- This spring reopens a hand nail clipper after each cut. It sits between the two handles.
- Datum: the clipper's pivot axis; x to the tail along the upper handle, z up from the axis, y across.
- Upper handle: flat underside at z 3.5. A 1.8 mm cross pin at x 32.8, z 1.1 runs between two lugs, 9.5 mm apart inside and 4 mm long in x.
- Lower handle: a round seat of 0.8 mm radius, at least 7 mm wide. Its centre moves from x 7.9, z −3.7 (open) to x 8.6, z −1.1 (shut).
- A post 2.2 mm wide stands through the middle of that seat and reaches back to x 11.2.
- Opening moment about the pivot: at least 12 N mm open, at most 80 N mm shut.
- The spring may not wander, and has no fastener but the pin.
- 20,000 cuts in bathroom damp; 200,000 springs a year.

The two handles offer three supports: the pin, the flat underside and the moving seat. A bent leaf can use all three. Its tail lies on the pin, its arch presses up under the handle at x = 28, and its toe slides on the seat.

I choose extra-hard 301 stainless strip, 0.3 mm thick, cut and bent in a progressive die and then stress relieved. The inner bend radius is 3 mm, ten thicknesses, so the hard strip does not crack.

The leaf is 13 mm wide at the arch, where it bends most, and 7 mm at the toe. I estimate 19 N mm open, 64 N mm shut and 600 to 700 MPa at the arch, all to be tested. The arch is formed 4.5° further than it sits, which gives the preload.

A 9 mm neck fits between the lugs with 0.25 mm each side, and its shoulders stop lengthwise drift. A 2.8 mm slot lets the toe straddle the post.

The part in OpenSCAD (millimetres):

```openscad
// Leaf spring. The tail lies on the pin, the arch bears under the upper handle, the toe on the lower lever's ledge.

$fn = 96;

WIDTH = 14.5;
BACK = 70;
SOFT_R = 0.3; // softened edges and small roots
GRIP_UNDER = 3.5;
LUG_R = 2;
POST_W = 2.2;
LEAF_T = 0.3;
LEAF_R = 3;
ARCH_X = 28; // where it bears under the handle
ARM_L = 16.5;
ARM_SLOPE = 21.5;
TOE_L = 2.7;
TOE_SLOPE = -10;
// the tail lies on the pin
PIN_AT = 4.4;
TAIL_L = 7.6;
TAIL_SLOPE = -15;
// widest where it bends most; the lugs stand in its neck
TOE_W = 7;
ARCH_W = 13;
NECK_W = 9;
TAIL_W = 11;
WIDEN_X = 16;
NECK_PLAY = 0.25;
NOTCH_R = 0.6;
// the toe straddles the post
FORK_X = 13;
FORK_W = POST_W + 0.6;
PIN_D = 1.8;
ARC_STEPS = 24; // segments in each drawn arc

function polar(length, angle) = length * [cos(angle), sin(angle)];

ARCH = [ARCH_X, GRIP_UNDER - LEAF_T - LEAF_R];
HEEL = ARCH + polar(2 * LEAF_R + LEAF_T, 90 + ARM_SLOPE) - polar(ARM_L, ARM_SLOPE);
PIN = ARCH + polar(LEAF_R - PIN_D / 2, 90 + TAIL_SLOPE) + polar(PIN_AT, TAIL_SLOPE);
NECK_FRONT = PIN.x - LUG_R - NECK_PLAY;
NECK_REAR = PIN.x + LUG_R + NECK_PLAY;
LEAF_PLAN = [
    [0, TOE_W / 2],
    [WIDEN_X, TOE_W / 2],
    [ARCH_X - 1, ARCH_W / 2],
    [NECK_FRONT, ARCH_W / 2, SOFT_R],
    [NECK_FRONT, NECK_W / 2, NOTCH_R],
    [NECK_REAR, NECK_W / 2, NOTCH_R],
    [NECK_REAR, TAIL_W / 2, SOFT_R],
    [BACK, TAIL_W / 2]
];

function reversed(list) = [for (i = [len(list) - 1 : -1 : 0]) list[i]];

function arc(centre, r, from, to) =
    [for (i = [0 : ARC_STEPS]) centre + polar(r, from + (to - from) * i / ARC_STEPS)];

// Unit vector from corner a towards corner b.
function toward(a, b) =
    let (d = [b.x - a.x, b.y - a.y]) d / norm(d);

// A right-angled corner (x, y, radius) between its neighbours, as an arc.
function round_corner(before, c, after) =
    let (u = toward(c, before), v = toward(c, after), r = c[2],
         centre = [c.x, c.y] + r * (u + v))
    [for (i = [0 : ARC_STEPS])
        let (t = 90 * i / ARC_STEPS) centre - r * (v * cos(t) + u * sin(t))];

// An outline through corners (x, y) or, rounded, (x, y, radius).
function profile(corners) = [
    for (i = [0 : len(corners) - 1])
        each len(corners[i]) == 3
            ? round_corner(corners[i - 1], corners[i], corners[i + 1])
            : [corners[i]]
];

// Points along the leaf from toe to tail, at height t above its underside.
function side(t) =
    let (heel = arc(HEEL, LEAF_R + LEAF_T - t, TOE_SLOPE - 90, ARM_SLOPE - 90),
         arch = arc(ARCH, LEAF_R + t, ARM_SLOPE + 90, TAIL_SLOPE + 90),
         toe = heel[0] + polar(TOE_L, 180 + TOE_SLOPE),
         tail = arch[ARC_STEPS] + polar(TAIL_L, TAIL_SLOPE))
    concat([toe], heel, arch, [tail]);

module leaf() {
    rotate([90, 0, 0])
        linear_extrude(2 * ARCH_W, center = true)
            polygon(concat(side(0), reversed(side(LEAF_T))));
}

module plan() {
    edge = profile(LEAF_PLAN);
    polygon(concat([for (p = edge) [p.x, -p.y]], reversed(edge)));
}

module fork() {
    hull()
        for (s = [-1, 1])
            translate([s * (FORK_X - FORK_W / 2), 0])
                circle(d = FORK_W);
}

intersection() {
    leaf();
    linear_extrude(2 * WIDTH, center = true)
        difference() {
            plan();
            fork();
        }
}
```
